For the leg drive of a toy I need a gear that turns the motion from a level shaft to an upright one.

Measure x along the level shaft from the upright axis. The shaft is fixed, 2 mm steel. Bearing bosses of 4.8 mm diameter end at x = 7.8 and x = 15.7, and the part runs between them. It is driven at x = 12.5 to 15.5 by a 40-tooth spur gear, module 0.5, 20 degrees, at 15 mm centres, and has to turn twice as fast as that gear. It drives a crown wheel of 36 teeth, same module, at a third of its own speed. The crown's teeth lie between 8.9 and 10.4 mm from the upright axis, its rim ends at 10.6, and its pitch plane is 3.2 mm below the shaft.

About 350 rpm, greased. If the legs are held, a clutch limits the torque here to 22 mN m. Yearly need: 100,000.

The speeds fix the teeth: 20 for the spur gear and 12 for the crown. I mould both sets as one acetal piece, so no joint has to pass the torque.

The 12 teeth are shifted out by 0.3 module against undercut, which also leaves 1.45 mm of wall over the 2.15 mm bore. With the shaft 3.2 mm above the crown's pitch plane, that leaves 0.05 mm of play. The hard case is a held leg. 22 mN m at 3 mm radius is 7.3 N on 1.5 mm of crown tooth. The small teeth are only 0.6 mm thick at the root, 1.1 mm below their tips, but they run on past the crown's teeth at both ends, so about 3 mm of root shares the bending. That makes about 6 × 7.3 × 1.1 / (3 × 0.6²) = 45 MPa. Acetal yields at about 65 MPa, so it bears this for a moment.

The small teeth run on from x = 8 to 12.5 and serve as the hub at that end. The larger set starts only at 12.5, outside the crown's rim, as it reaches below the crown's teeth. Each end has 0.2 mm of play.

The part in build123d (millimetres):

```python
"""Last gear, built about z, which is x along the level shaft; z = 0 lies on the upright axis."""

import math
from build123d import *

MODULE = 0.5
PRESSURE = 20
PINION_SHIFT = 0.3
BACKLASH = 0.06
LAST_WHEEL = 20
LAST_PINION = 12
SHAFT_D = 2
SHAFT_PLAY = 0.15
TRAIN_X = (12.5, 15.5)
CROWN_RING = (8.9, 10.4)


def polar(start, length, angle):
    return start[0] + length * math.cos(math.radians(angle)), start[1] + length * math.sin(math.radians(angle))


def shift(teeth):
    return PINION_SHIFT if teeth < 17 else 0


def turned(profile):
    """A solid of revolution about z from (radius, z) corners; a third number rounds its corner."""
    with BuildPart() as part:
        with BuildSketch(Plane.XZ) as section:
            Polygon(*[corner[:2] for corner in profile], align=None)
            for r, z, radius in (corner for corner in profile if len(corner) == 3):
                fillet(section.vertices().sort_by_distance((r, z, 0))[0], radius)
        revolve(axis=Axis.Z)
    return part.part


def gear(teeth, z0, z1):
    """Teeth whose flanks are arcs close to the involute, the first on +x; below 17 teeth their roots are narrowed."""
    alpha, r = math.radians(PRESSURE), MODULE * teeth / 2
    base, tip, root = r * math.cos(alpha), r + MODULE * (0.95 + shift(teeth)), r - MODULE * (1.25 - shift(teeth))
    involute = lambda a: math.tan(a) - a
    half = lambda at: math.degrees((math.pi / 2 + 2 * shift(teeth) * math.tan(alpha) - BACKLASH / MODULE) / teeth + involute(alpha) - involute(math.acos(min(base / at, 1))))
    flank = [(root, half(root) - 2 * (teeth < 17)), (r, half(r)), (tip, half(tip))]
    edges = []
    for k in range(teeth):
        rising, falling, following = [[Vector(*polar((0, 0), at, n * 360 / teeth + s * wide), z0) for at, wide in flank] for n, s in ((k, -1), (k, 1), (k + 1, -1))]
        edges += [Edge.make_three_point_arc(*rising), Edge.make_line(rising[2], falling[2]), Edge.make_three_point_arc(*falling[::-1]), Edge.make_line(falling[0], following[0])]
    return Solid.extrude(Face(Wire(edges)), (0, 0, z1 - z0))


def bore(d, z0, z1):
    """A through hole on the axis with a lead-in at each end."""
    return turned([(0, z0 - 1), (d / 2 + 0.2, z0 - 1), (d / 2 + 0.2, z0), (d / 2, z0 + 0.3), (d / 2, z1 - 0.3), (d / 2 + 0.2, z1), (d / 2 + 0.2, z1 + 1), (0, z1 + 1)])


LAST_ENDS = (CROWN_RING[0] - 0.9, TRAIN_X[1])

with BuildPart() as cluster:
    add([gear(LAST_WHEEL, *TRAIN_X), gear(LAST_PINION, LAST_ENDS[0], TRAIN_X[0])])
    add(bore(SHAFT_D + SHAFT_PLAY, *LAST_ENDS), mode=Mode.SUBTRACT)

result = cluster.part
```
